Draw the body-side half of the shell round a robot's right elbow; one is needed, worn under a jacket cuff. From the centre of the elbow's sideways axis, the forearm hangs 7.5° outward. The upper arm ends in a rounded nose 49 mm wide and 33 in radius, which folds forward by 110°. Beside the nose the upper arm's skin lies 36 mm out and is cleared to 23.5 mm radius about the axis. Inside, a fork's pin head stands 33.5 mm toward the body. The other half meets this one on the fore-and-aft plane along the forearm's line, with a thin lip that needs the inside of the seam free. On that plane a 6 mm lug has 3.4 mm holes 56 mm down and 16 to front and back. Tapping screws 2.9 x 16 with 5.5 mm heads go through them from this half into the other. The forearm's own shell starts 66.5 down the line and twists 80° each way. The shoulder motor holds all this out, so weight counts.

Room and weight both ask for a thin wall. The skin should be flush with the upper arm at 36 mm, and the pin head stands at 33.5. A wall of 1.2 mm leaves 1.3 mm between them, where 2 mm would leave only 0.5.

The top is shaped by the fold. In the middle it opens 52 mm wide for the 49 mm nose. Behind, its edge is 17 mm below the axis; in front the cut starts 38 mm down, 5 mm clear of the nose, and slopes lower to make room for the bent arm, so that the wall's own edge lies 48 mm down at the side of the opening and 52 at the seam. Beside the opening a round tongue of 22 mm radius covers the joint and turns in the 23.5 mm clearance.

The lower end is cut square to the forearm at 65.5 mm, which leaves a 1 mm gap to the twisting shell. Two 10 mm bosses reach the lug and take the screw heads. PA12 powder prints this thin curved form in one go, and under a cuff it needs no paint.

CAD program (CadQuery, mm):

```python
"""Elbow inner shell right."""

import math
import cadquery as cq

CARRY_ANGLE = 7.5
FOREARM_SEAM = 66
ARM_WALL = 1.2  # thinner below the shoulder, whose servos hold the arm out without gearing
SEAM = 0.3
WEB = 6  # the web that two half panels are screwed to
END_PLAY = 0.5
CLEARANCE = {2.9: (3.4, 6.4)}  # hole, counterbore
ELBOW_ROWS = [(-84, -13, 34, -26, 27, 2.4), (-68, -17, 34, -26, 27, 2.4), (-50, -30, 37, -30, 31, 2.5), (-28, -37, 38, -32, 33, 2.6), (0, -36, 36, -33, 33, 2.6), (26, -36, 36, -33, 33, 2.6)]
FAR = 400


def turned(deg):
    return math.cos(math.radians(deg)), math.sin(math.radians(deg))


def eased(rows, count):
    """Rows at even steps, on curves that pass through the given ones without overshoot."""
    steps = [math.hypot(b[0] - a[0], max(abs(v - u) for u, v in zip(a[1:5], b[1:5]))) for a, b in zip(rows, rows[1:])]
    rates = [[(v - u) / h for u, v in zip(a, b)] for a, b, h in zip(rows, rows[1:], steps)]
    slopes = [rates[0], *([2 * p * q / (p + q) if p * q > 0 else 0 for p, q in zip(a, b)] for a, b in zip(rates, rates[1:])), rates[-1]]
    out = []
    for i in range(count):
        s, k = i * sum(steps) / (count - 1), 0
        while k < len(steps) - 1 and s > steps[k]:
            s, k = s - steps[k], k + 1
        t, h = s / steps[k], steps[k]
        out.append([(1 + 2 * t) * (1 - t) ** 2 * a + t * (1 - t) ** 2 * h * p + t * t * (3 - 2 * t) * b + t * t * (t - 1) * h * q for a, b, p, q in zip(rows[k], rows[k + 1], slopes[k], slopes[k + 1])])
    return out


def skin(rows, inset=0, around=20, along=14):
    """The solid inside a skin, inset by a wall. At its open ends a panel's inside runs past."""
    net = []
    for z, x0, x1, y0, y1, n in eased(rows, along):
        ring = []
        for k in range(around):
            c, s = turned(360 * (k + 0.5) / around + 90)
            full = (abs(c) ** n + abs(s) ** n) ** (-1 / n)
            ring.append(cq.Vector((x0 + x1 + (x1 - x0) * full * c) / 2, (y0 + y1 + (y1 - y0) * full * s) / 2, z))
        net.append(ring)
    wires = []
    for i, ring in enumerate(net):
        below, above, points = net[max(i - 1, 0)], net[min(i + 1, along - 1)], []
        for k, point in enumerate(ring):
            normal = (ring[(k + 1) % around] - ring[k - 1]).cross(above[k] - below[k]).normalized()
            moved = point - normal * inset
            if i in (0, along - 1):
                moved = cq.Vector(moved.x, moved.y, point.z + (-1 if i == 0 else 1) * 0.2 * inset)
            points.append(moved)
        edge = cq.Edge.makeSpline(points, periodic=True, parameters=list(range(around + 1)))
        wires.append(cq.Wire.assembleEdges([edge]))
    return cq.Workplane(obj=cq.Solid.makeLoft(wires))


C, S = turned(CARRY_ANGLE)
FOREARM = cq.Plane(origin=(0, 0, 0), xDir=(C, 0, S), normal=(-S, 0, C))
ELBOW_SPLIT = cq.Plane(origin=(0, 0, 0), xDir=(0, -1, 0), normal=(-C, 0, -S))
ELBOW_SCREWS = [(16, -56), (-16, -56)]
FLOOR = 3  # under the head of a panel screw
ELBOW_BAND = 24.5
ELBOW_THROAT = 37


def half_panel():
    """One half of a hollow panel, with bosses that reach the link's web."""
    half = cq.Workplane(ELBOW_SPLIT).workplane(offset=SEAM / 2).rect(2 * FAR, 2 * FAR).extrude(FAR)
    bosses = cq.Workplane(ELBOW_SPLIT).workplane(offset=WEB / 2).pushPoints(ELBOW_SCREWS).circle(5).extrude(FAR)
    hollow = skin(ELBOW_ROWS, ARM_WALL).cut(bosses)

    hole, head = CLEARANCE[2.9]
    holes = cq.Workplane(ELBOW_SPLIT).workplane(offset=WEB / 2).pushPoints(ELBOW_SCREWS).circle(hole / 2).extrude(FAR)
    heads = cq.Workplane(ELBOW_SPLIT).workplane(offset=WEB / 2 + FLOOR).pushPoints(ELBOW_SCREWS).circle(head / 2).extrude(FAR)
    return skin(ELBOW_ROWS).intersect(half).cut(hollow).cut(holes).cut(heads)


def hinge_socket(body, band, radius, lean, rim, throat, slope):
    """Opens a link's top for the other link's round end, and leaves a round tongue on each side."""
    c, s = turned(lean)
    opening = (
        cq.Workplane("YZ")
        .polyline([(90, -rim), (5, -rim), (5, -throat), (-90, -throat - 90 * slope), (-90, 90), (90, 90)])
        .close()
        .extrude(band + 1.5, both=True)
    )
    wedge = (
        cq.Workplane("YZ")
        .polyline([(90, -1), (0, -1), (-90 * c, -90 * s - 1), (-90, 90), (90, 90)])
        .close()
        .extrude(FAR, both=True)
        .cut(cq.Workplane("YZ").circle(radius).extrude(FAR + 1, both=True))
    )
    return body.cut(opening).cut(wedge)


def make_elbow_inner_shell_left():
    shell = hinge_socket(half_panel(), ELBOW_BAND, 22, 55, 17, ELBOW_THROAT + 1.2, 0.42)
    end = cq.Workplane(FOREARM).workplane(offset=END_PLAY - FOREARM_SEAM).rect(2 * FAR, 2 * FAR).extrude(-FAR)
    return shell.cut(end)


piece = make_elbow_inner_shell_left()

result = piece.mirror("YZ")
```
